A Wi-Fi unit stands inside the steel sensor head of a driverless truck, behind a plastic window. It needs a support that can be fitted with the unit already on it.

Truck coordinates in mm (x from the fork face toward the fork tips, so the nose is toward -x; y from the centre line, z from the floor):

- Radio: 32 x 100 x 56 (x, y, z), 0.22 kg. Its back is at x -178, with two M4 threads at y ±40, z 1779.
- Head floor: top at z 1690, 5 thick, with two 4.5 holes at x -162, y ±40. Only its underside can be reached with a key.
- Window: 112 wide and 130 high, centred at z 1779, at x -143. Radio and support go in through it together.
- Leads come up through an opening in the floor that ends at x -189. Leave it free.
- Jolts from floor joints; indoor air.
- 200 a year.

Since the floor's screws come from below, the thread has to be in the bracket. That sets the sheet: 4 mm of S235 gives M4 one diameter of thread, with no loose nut to hold inside the head. A radio of 0.22 kg asks for far less.

One fold makes an L, 100 mm wide. The upright stands at x -182 to -178 behind the radio and ends at z 1789, 10 mm above its two screws. The foot runs toward the window under the radio, 30 mm long, so the bracket stays 7 mm clear of the leads' opening.

With the radio on, the whole is 100 mm wide and 117 mm high, and passes the window. The blank is laser-cut, folded with a 4 mm inner radius and tapped. Zinc plating protects it.

The model, in CadQuery:

```python
"""Radio bracket."""

import cadquery as cq

HEAD_LOW = 1685
HEAD_FLOOR_T = 5
LID_LOW = 1692
LID_HIGH = 1866
WIFI_X, WIFI_Z, WIFI_PITCH, WIFI_SIZE, WIFI_BRACKET_T = -162, (LID_LOW + LID_HIGH) / 2, 80, (32, 100, 56), 4  # the radio stands in the middle of the window behind the plastic lid
WIFI_BACK = WIFI_X - WIFI_SIZE[0] / 2
CLEAR = {3: 3.4, 4: 4.5, 5: 5.5, 6: 6.6, 8: 9, 10: 11, 12: 13.5, 16: 17.5}


def make_radio_bracket():
    back, low, half = WIFI_BACK - WIFI_BRACKET_T, HEAD_LOW + HEAD_FLOOR_T, WIFI_SIZE[1] / 2
    front, top = WIFI_X + 10, WIFI_Z + 10
    inner_x, inner_z = back + WIFI_BRACKET_T, low + WIFI_BRACKET_T
    return (  # it goes in through the window with the radio on it, and is screwed from under the floor
        cq.Workplane("XZ")
        .polyline([(back, low), (front, low), (front, inner_z), (inner_x, inner_z), (inner_x, top), (back, top)])
        .close()
        .extrude(half, both=True)
        .edges(cq.selectors.NearestToPointSelector((back, 0, low)))
        .fillet(2 * WIFI_BRACKET_T)
        .edges(cq.selectors.NearestToPointSelector((inner_x, 0, inner_z)))
        .fillet(WIFI_BRACKET_T)
        .copyWorkplane(cq.Workplane("YZ", origin=(back, 0, WIFI_Z)))
        .rarray(WIFI_PITCH, 1, 2, 1)
        .circle(CLEAR[4] / 2)
        .cutBlind(WIFI_BRACKET_T)
        .copyWorkplane(cq.Workplane("XY", origin=(WIFI_X, 0, low)))
        .rarray(1, WIFI_PITCH, 1, 2)
        .circle(4 / 2)
        .cutBlind(WIFI_BRACKET_T)
    )


result = make_radio_bracket()
```
